200 a year of a lever plate for one jaw of a hydraulic grab. It joins three pins to the jaw's structure and keeps them in their places.

From the jaw's pivot, as (outward, up) in mm:
- pivot pin: (0, 0)
- cylinder pin: (85, 34)
- timing-link pin: (−55, −14)
- jaw tube, 70 mm diameter: (62, −60)
- a 6 mm shell plate touches the tube on its outer side, 22° above level, and ends there

All pins are 35 mm and must line up with those in neighbouring plates after welding. Across the jaw there is room from 76 to 91.5 mm off the middle, between the link and a fixed boss.

At the relief setting the link pin pulls or pushes with 115 kN, roughly level, and the pivot pin loads the plate with 108 kN. The cylinder pin only ends here. Grit and rain.

The three pins lie nearly in one line, so a single strap with 30 mm radius ends holds them all, and its lower part runs down to the tube.

The link pin's eye is the weak point: (60 − 35) × 12 = 300 mm², and 115 kN makes 383 MPa. That is over the yield of S355, so the plate is 450 HB wear steel. At 12 mm it leaves 3.5 mm to the boss.

It is laser cut and welded warm. The plate sits astride the upper half of the tube, in a saddle of 70.2 mm diameter, and laps 25 mm down the outside of the shell, so the load enters both and the weld does not end at the shell's edge.

Welding pulls the plates out of line, so the 35 mm holes are bored to size in the finished jaw, through all the plates together. Cut at 35 mm, they would leave nothing to bore, so the plate's three pin holes are cut at 31 mm, which leaves 2 mm a side. The other plates and the spacer on these pins' lines are bored in the same pass, so their designers are asked for 31 mm holes too.

The part in CadQuery (millimetres):

```python
"""Link lever.

Points are (outward, up) on the closed jaw, from the grab's middle and the line where the blades meet: the pivot lies at (150, 473).
"""

import math
import cadquery as cq

PIVOT, LEVER_PIN = (150, 473), (235, 507)
LINK_PIN = (95, 459)  # the timing link has the same arm on both closed jaws, and keeps them within 2 degrees
TUBE = (212, 413)
TUBE_D = 70
BELLY = (139, 290)
SHELL_R = 155
SHELL_T = 6
SLOPE = 32  # of the blades
BEVEL = 20
SEAT_W = 104
LUG_T = 12
EYE_R = 30
LUG_TAIL = (172, 392)
LUG_FOOT = 25
LUG_LAND = 3
WELD_GAP = 0.1
PIN_D = 35
BORE_STOCK = 2  # a side; the pin holes are bored out to PIN_D in the welded jaw


def polar(centre, radius, angle):
    return centre[0] + radius * math.cos(math.radians(angle)), centre[1] + radius * math.sin(math.radians(angle))


def bearing(start, end):
    return math.degrees(math.atan2(end[1] - start[1], end[0] - start[0]))


SEAT_TO = BEVEL + SEAT_W
SHELL_LOW = BELLY[0] * math.cos(math.radians(SLOPE)) + BELLY[1] * math.sin(math.radians(SLOPE)) - SEAT_TO
SHELL_LEAN = bearing(BELLY, TUBE) - math.degrees(math.acos((SHELL_R - SHELL_T - TUBE_D / 2) / math.dist(BELLY, TUBE)))
SHELL_TURN = SHELL_LEAN + 90 - SLOPE
SHELL_ARC = math.radians(SHELL_TURN) * (SHELL_R - SHELL_T / 2)
SHELL_L = SHELL_LOW + SHELL_ARC + math.sqrt(math.dist(BELLY, TUBE) ** 2 - (SHELL_R - SHELL_T - TUBE_D / 2) ** 2)


def on_shell(along, out=0.0):
    """A point measured along the shell from its lower edge, and out from its outer face."""
    rolled = min(max(along - SHELL_LOW, 0), SHELL_ARC)
    facing = SLOPE - 90 + SHELL_TURN * rolled / SHELL_ARC
    return polar(polar(BELLY, SHELL_R + out, facing), along - SHELL_LOW - rolled, facing + 90)


def belt(*wheels):
    """The outline of a belt that runs anticlockwise round wheels (x, y, r). No r is a corner, a negative r a hollow."""
    wheels, spans = [(*wheel, 0)[:3] for wheel in wheels], []
    for start, end in zip(wheels, wheels[1:] + wheels[:1]):
        way = bearing(start, end) + math.degrees(math.asin((start[2] - end[2]) / math.dist(start[:2], end[:2])))
        spans.append((polar(start, start[2], way - 90), polar(end, end[2], way - 90)))
    path = cq.Workplane("XY").moveTo(*spans[0][0])
    for (_, end), (after, _) in zip(spans, spans[1:] + spans[:1]):
        path = path.lineTo(*end)
        if math.dist(end, after) > 1e-6:
            path = path.tangentArcPoint(after, relative=False)
    return path.close()


LINK_LEVER_EDGE = [(*LEVER_PIN, EYE_R), (*LINK_PIN, EYE_R), LUG_TAIL]
pins = [PIVOT, LEVER_PIN, LINK_PIN]

foot = SHELL_L - LUG_FOOT
outline = belt(
    TUBE,
    on_shell(SHELL_L + WELD_GAP, -SHELL_T),
    on_shell(SHELL_L + WELD_GAP, WELD_GAP),
    on_shell(foot, WELD_GAP),
    on_shell(foot, LUG_LAND),
    *LINK_LEVER_EDGE,
)

result = (
    outline.extrude(LUG_T / 2, both=True)
    .faces(">Z").workplane(origin=(0, 0, 0))
    .pushPoints([TUBE]).hole(TUBE_D + 2 * WELD_GAP)
    .faces(">Z").workplane(origin=(0, 0, 0))
    .pushPoints(pins).hole(PIN_D - 2 * BORE_STOCK)
)
```
